- Fixed axle for one load roller in a rocking bogie, under a robot that carries trolleys indoors.
- The roller turns on two 6204 bearings (bore 20, width 14), with centres 31 mm apart.
- Two bogie plates hold the axle. They are 6.35 mm thick, 47 mm apart inside, with 20.03 mm holes.
- The stack between the plates (shims, inner rings, spacer) fills the 47 mm and must be clamped tight.
- On the inner side, a 28 mm disc with a 9 mm hole closes the stack.
- On the outer side, the chassis rail stands 7.1 mm from the plate, and the bogie rocks beside it.
- Radial load up to 3.2 kN, when the proof load leans on one bogie.
- The roller must come out for replacement with ordinary tools.
- 120 a year.

The bearings set the shank at 20 mm, and that is ample. Each bearing puts 1.6 kN about 11.2 mm from the middle of its plate: 18 N m over 785 mm³ is 23 MPa. C45 bar, turned and blackened, suits it.

One end has a 27 × 3 mm head, which bears on the outer plate and still leaves 4.1 mm to the rail. The other end has an M8 thread, 16 mm deep, for the screw that pulls the disc on.

The shank is 59.2 mm long, while the plates measure 59.7 mm over their outsides. The disc therefore meets the plate before it meets the axle, and the screw clamps plates, shims, rings and spacer into one stack. The rail is too close to draw the axle in place, so the bogie comes off first; with screw and disc removed, the axle then slides out toward its head. Chamfers of 0.5 mm lead it through the bearings.

CAD program (build123d, mm):

```python
"""Roller axle."""

from functools import cache
from build123d import *

T6 = 6.35
PITCH = {3: 0.5, 4: 0.7, 5: 0.8, 6: 1, 8: 1.25, 10: 1.5, 12: 1.75}
LEAD_IN = 0.5
BOGIE_INSIDE = 47


def outline(points, radius=0):
    """A polygon with rounded corners."""
    with BuildSketch() as sketch:
        area = sum(a[0] * b[1] - a[1] * b[0] for a, b in zip(points, points[1:] + points[:1]))
        Polygon(*(points if area > 0 else points[::-1]), align=None)
        if radius:
            fillet(sketch.vertices(), radius)
    return sketch.sketch


def stepped(start, *steps, place=Location(), mode=Mode.ADD):
    """Revolves steps of (diameter, length) or (diameter, length, end diameter) about the z axis of place."""
    points, z = [(0, start)], start
    for d, length, *end in steps:
        points += [(d / 2, z), ((end[0] if end else d) / 2, z + length)]
        z += length
    points = [p for p, q in zip(points + [(0, z)], [None] + points) if p != q]
    add(revolve(place * (Plane.XZ * outline(points)), Axis(place), mode=Mode.PRIVATE), mode=mode)


def bore(start, *steps, place=Location()):
    stepped(start, *steps, place=place, mode=Mode.SUBTRACT)


def tapped(d, depth, places):
    """Blind threads, with the tap drill's run-out and point."""
    core, run_out = round(d - PITCH[d], 1), 3 * PITCH[d]
    for place in places:
        bore(-depth - run_out - 0.3 * core, (0, 0.3 * core, core), (core, run_out), (d, depth), place=place)


def rims(part, *pairs):
    """The circular edges about z with these (diameter, height)."""
    circles = [e for e in part.edges().filter_by(GeomType.CIRCLE) if abs(e.arc_center.X) + abs(e.arc_center.Y) < 1e-4]
    return [e for e in circles if any(abs(2 * e.radius - d) + abs(e.arc_center.Z - z) < 1e-3 for d, z in pairs)]


ROLLER_AXLE_L = BOGIE_INSIDE + 2 * T6 - 0.5


@cache
def make_roller_axle():
    with BuildPart() as axle:
        stepped(-3, (27, 3), (20, ROLLER_AXLE_L))  # seat for two 6204 bearings
        chamfer(rims(axle, (20, ROLLER_AXLE_L), (27, -3)), LEAD_IN)
        tapped(8, 16, [Pos(0, 0, ROLLER_AXLE_L)])
    return axle.part


result = make_roller_axle()
```
